This is the turning joint under a machine operator's desk. It carries the desk and lets it swing through half a turn.

Heights are measured from the top of the plain bearing on which it rests.

- Bearing: bore 30.00 mm, 33 mm long, with a 46 mm flange. The socket's cavity ends 61 mm down.
- A fixed pin of 8 mm, 30 mm from the axis, stands 5 mm above the bearing. It must stop the desk at both ends of 180 degrees.
- A brake screw with a 5 mm nylon tip comes in from the side, 45 mm down. It must also keep the joint from being lifted out.
- Above lies the desk, a 6 mm steel plate with a 22 mm hole on the axis. Two leads, 7 and 6 mm thick, pass through.
- Load: 70 N m from leaning.
- 200 a year.

Nearly everything here is round, so it is turned from 6061 bar in two chuckings. Stop groove and threads follow on the mill.

The stem is 29.92 mm, for 0.08 mm of play in the bearing, with an 18 mm bore for the two leads. At the flange its section modulus is about 2290 mm³, so 70 N m gives 31 MPa. It is 58 mm long and ends 3 mm above the cavity's floor.

A groove 6 mm wide and about 1.5 mm deep runs round it, 45 mm down. The nylon tip brakes on its floor, and its edges keep the pivot in.

The flange is 76 mm across and 16 mm thick. From below, an arc-shaped groove 10 mm wide and 6 mm deep takes the pin, and its ends stop the swing after 180 degrees. From above, four M5 threads hold the desk on a 20 mm radius, inside the arc, so that thread and groove never meet.

The model, in build123d:

```python
"""Swivel pivot. Hollow for the leads; the brake screw bears in its groove, and keeps it in."""

import math
from build123d import *

PITCH = {3: 0.5, 4: 0.7, 5: 0.8, 6: 1, 8: 1.25, 10: 1.5, 12: 1.75, 20: 2.5}
UP = (0, 0, 1)
RIGHT = (1, 0, 0)
REAR = (0, 1, 0)
SWIVEL = (-180, 0)
PIVOT_D = 30
PIVOT_BORE = 18
PIVOT_L = 58
PIVOT_FLANGE = (76, 16)
BUSH_FLANGE = (46, 3)
STOP_PIN_AT = (24, 18)
STOP_PIN = (8, 24)
BRAKE_Z = -42
PIVOT_SCREWS = [(20 * math.cos(math.radians(a)), 20 * math.sin(math.radians(a))) for a in range(0, 181, 60)]


def aim(point, way):
    """A place whose z axis points along way."""
    return Plane(point, x_dir=REAR if way[0] else RIGHT, z_dir=way).location


def drilled(d, depth, spots, face=UP):
    """Holes from the spots, on a face that looks that way."""
    with Locations(*[aim(spot, face) for spot in spots]):
        Cylinder(d / 2, depth, align=(Align.CENTER, Align.CENTER, Align.MAX), mode=Mode.SUBTRACT)


def tapped(size, depth, spots, face=UP):
    """Blind threads, drilled three pitches deeper."""
    drilled(size, depth, spots, face)
    drilled(round(size - PITCH[size] + 0.01, 1), depth + 3 * PITCH[size], spots, face)


def outline(*points):
    """A flat outline; a third number rounds that corner."""
    flat = [p[:2] for p in points]
    turn = sum(a[0] * b[1] - a[1] * b[0] for a, b in zip(flat, flat[1:] + flat[:1]))
    with BuildSketch() as shape:
        Polygon(*(flat if turn > 0 else flat[::-1]), align=None)
        for point in points:
            if len(point) > 2:
                fillet(shape.vertices().sort_by_distance(point[:2])[0], point[2])
    return shape.sketch


PIVOT_R, GROOVE_R, GROOVE_W = PIVOT_D / 2 - 0.04, PIVOT_D / 2 - 1.5, 6
GROOVE_Z = BRAKE_Z - BUSH_FLANGE[1]
STOP_GROOVE, STOP_DEPTH = 10, 6


def stop_arc():
    """The middle line of the groove in which the stop pin runs: start, middle and end."""
    pin = Vector(STOP_PIN_AT)
    slack = math.degrees((STOP_GROOVE - STOP_PIN[0]) / 2 / pin.length)
    return [tuple(pin.rotate(Axis.Z, a))[:2] for a in (slack - SWIVEL[1], -sum(SWIVEL) / 2, -SWIVEL[0] - slack)]


flange, t = PIVOT_FLANGE[0] / 2, PIVOT_FLANGE[1]
low, high = GROOVE_Z - GROOVE_W / 2, GROOVE_Z + GROOVE_W / 2
with BuildPart() as pivot:
    with BuildSketch(Plane.XZ):
        add(outline((PIVOT_BORE / 2, -PIVOT_L), (PIVOT_R - 1, -PIVOT_L), (PIVOT_R, 1 - PIVOT_L), (PIVOT_R, low), (GROOVE_R, low), (GROOVE_R, high), (PIVOT_R, high),
                    (PIVOT_R, 0), (flange, 0), (flange, t), (PIVOT_BORE / 2, t)))
    revolve(axis=Axis.Z)
    with BuildSketch():
        SlotArc(Edge.make_three_point_arc(*stop_arc()), STOP_GROOVE)
    extrude(amount=STOP_DEPTH, mode=Mode.SUBTRACT)
    tapped(5, 11.5, [(x, y, t) for x, y in PIVOT_SCREWS])

result = pivot.part
```
